Hollow shaft that joins motor, reducer input and brake in the larger joint of a robot arm. 6,000 a year. Distances run from its front end.

- Bearings 25 × 37 × 7 at 0 to 7 and 32 to 39 mm, pressed on; the rear one comes from the back
- Reducer's cam: bore Ø28, rear face at 16 mm, four M3 screws on Ø36 coming from the front
- Motor rotor: bore Ø24, bonded from 50 to 89.2 mm
- Behind it a brake stack on Ø24: a washer at 92 mm must turn with the shaft, and a 24 × 1.2 circlip sits at 95.8 mm against a 127 N spring
- Code wheel: hub bored Ø23.94, seated on the end at 100.2 mm, with a set screw
- A slowly turning cable tube, Ø17, passes through without touching
- 2.3 N m peak, 3,030 rpm, 120 N thrust from the cam

The cable tube decides the section. A Ø19 bore clears it by 1 mm all round and leaves 1.95 mm of wall under the circlip groove. Torque hardly counts: 2.3 N m gives about 1.4 MPa in the Ø23.9 part.

The shaft is turned from 42CrMo4 and ground at the bearing and cam seats. A collar, Ø44 × 3.5, backs the cam and is tapped through with four M3, seven threads each. The bearing seats are Ø25.01, a light press. Behind the rear one the shaft drops to Ø24.7, so the bearing slides freely until the last 7 mm.

At 50 mm it steps down again to Ø23.92. The step places the rotor, and the gap to its bore is the 0.04 mm glue line. One flat, 11.4 mm from the axis, starts 0.3 mm ahead of the washer and runs out over the end. It drives the washer and gives the code wheel's screw a seat.

The part in FreeCAD (millimetres):

```python
"""Large motor shaft, along Z. Its front end lies at z = -73, so z is the distance from that end less 73."""

import FreeCAD as App
import Part
from FreeCAD import Vector

LEAD = 0.4  # lead-in chamfer
BOND = 0.04  # glue line
SEAT = 0.005  # radial interference of a pressed bearing seat, and radial play of a sliding one


class LARGE_SEAM:
    """Hexagon screws stand in a port, drop through keyholes in a flange and lock with a twist; a flat ring covers their heads."""

    step = 0.8  # the flat ring's seat on the flange's side of the spanner gap
    rim = 2.2
    bearing_face = rim + step


class STAR:
    seat = 5.2
    lining = 0.8
    thickness = 1.2
    washer = 0.8
    spring = 3


class SHAFT_FLAT:  # drives the pressure washer and the code wheel
    deep = 0.6
    at = 180
    run_out = 0.3


class CODE_WHEEL:
    top = 17
    disc = 0.8


class LARGE:
    """One size of joint. The gear has the sizes of a hat-type strain wave unit."""

    lip = 2  # the stator's stop, under the deck
    plate_lip = 5  # from the rear bearing to the housing's shoulder
    relief = 0.15  # of the shaft behind the rear bearing's seat

    out = 70
    deck = 11
    spline_w = 10
    race_w = 20.7
    brim_w = 3.3
    plate_w = 4

    class bearing:
        bore_r = 12.5
        width = 7

    cam_w = 8.5  # the cam is solid to 45.2 across, and is screwed
    cam_hub = 0
    cam_seat_r = 14
    collar_r = 22
    collar_w = 3.5
    waist_r = 14
    shaft_bore_r = 9.5
    clip_w = 1.2
    clip_deep = 0.55
    stack_w = 32

    spline = -out + LARGE_SEAM.bearing_face
    race = spline + spline_w
    brim = race + race_w
    plate = brim + brim_w
    shoulder = plate + plate_w
    stack = deck - lip - stack_w
    rear = shoulder - plate_lip - bearing.width
    collar = race + cam_hub
    cam = race - cam_w  # the cam lies wholly under the teeth
    front = cam - 0.5 - bearing.width
    shaft_r = bearing.bore_r - 0.5
    flat_r = shaft_r - SHAFT_FLAT.deep
    shaft_top = deck + CODE_WHEEL.top - CODE_WHEEL.disc
    star = deck + STAR.seat + STAR.lining
    washer = star + STAR.thickness + STAR.lining
    clip = washer + STAR.washer + STAR.spring


class CAM_SCREW:
    count = 4
    bolt_r = 18
    m = 3


def profile(points):
    """A half section through (radius, z), to be revolved about Z."""
    corners = [Vector(r, 0, z) for r, z in points]
    return Part.Face(Part.makePolygon(corners + corners[:1]))


def polar(r, angle, z=0):
    turn = App.Placement(Vector(0, 0, 0), App.Rotation(Vector(0, 0, 1), angle))
    return turn * App.Placement(Vector(r, 0, z), App.Rotation())


def circle_of(r, count, z=0):
    """Evenly spaced places, half a step off the X axis."""
    return [polar(r, (k + 0.5) * 360 / count, z) for k in range(count)]


def drilled(d, deep):
    """A plain hole down from the origin."""
    return Part.makeCylinder(d / 2, deep, Vector(0, 0, -deep))


def placed(shape, places):
    return [shape.transformed(place.toMatrix()) for place in places]


def cam_holes(z):
    return circle_of(CAM_SCREW.bolt_r, CAM_SCREW.count, z)


def motor_shaft_outline(j):
    """From the front bearing: cam seat, collar, rear bearing and its lead-in, rotor and brake, circlip groove, code wheel."""
    seat_r, cam_r, r = j.bearing.bore_r + SEAT, j.cam_seat_r - SEAT, j.shaft_r - BOND
    front, back, rear, land_r = j.front + j.bearing.width, j.collar + j.collar_w, j.rear + j.bearing.width, j.bearing.bore_r - j.relief
    groove_r, groove = j.shaft_r - j.clip_deep, (j.clip - 0.05, j.clip + j.clip_w)
    cam = [(seat_r, front), (cam_r, front), (cam_r, j.collar)]
    return [(j.shaft_bore_r, j.front), (seat_r - LEAD, j.front), (seat_r, j.front + LEAD), *cam, (j.collar_r, j.collar),
            (j.collar_r, back), (j.waist_r, back), (j.waist_r, j.rear), (seat_r, j.rear), (seat_r, rear), (land_r, rear + 1), (land_r, j.stack), (r, j.stack),
            (r, groove[0]), (groove_r, groove[0]), (groove_r, groove[1]), (r, groove[1]), (r, j.shaft_top - LEAD), (r - LEAD, j.shaft_top), (j.shaft_bore_r, j.shaft_top)]


j = LARGE

shaft = profile(motor_shaft_outline(j)).revolve(Vector(0, 0, 0), Vector(0, 0, 1), 360)
for hole in placed(drilled(CAM_SCREW.m, j.collar_w), cam_holes(j.collar + j.collar_w)):
    shaft = shaft.cut(hole)
flat = Part.makeBox(j.shaft_r, j.shaft_r, CODE_WHEEL.top, Vector(0, -j.shaft_r / 2, 0))
shaft = shaft.cut(flat.transformed(polar(j.flat_r, SHAFT_FLAT.at, j.washer - SHAFT_FLAT.run_out).toMatrix()))

result = shaft
Part.show(result)
```
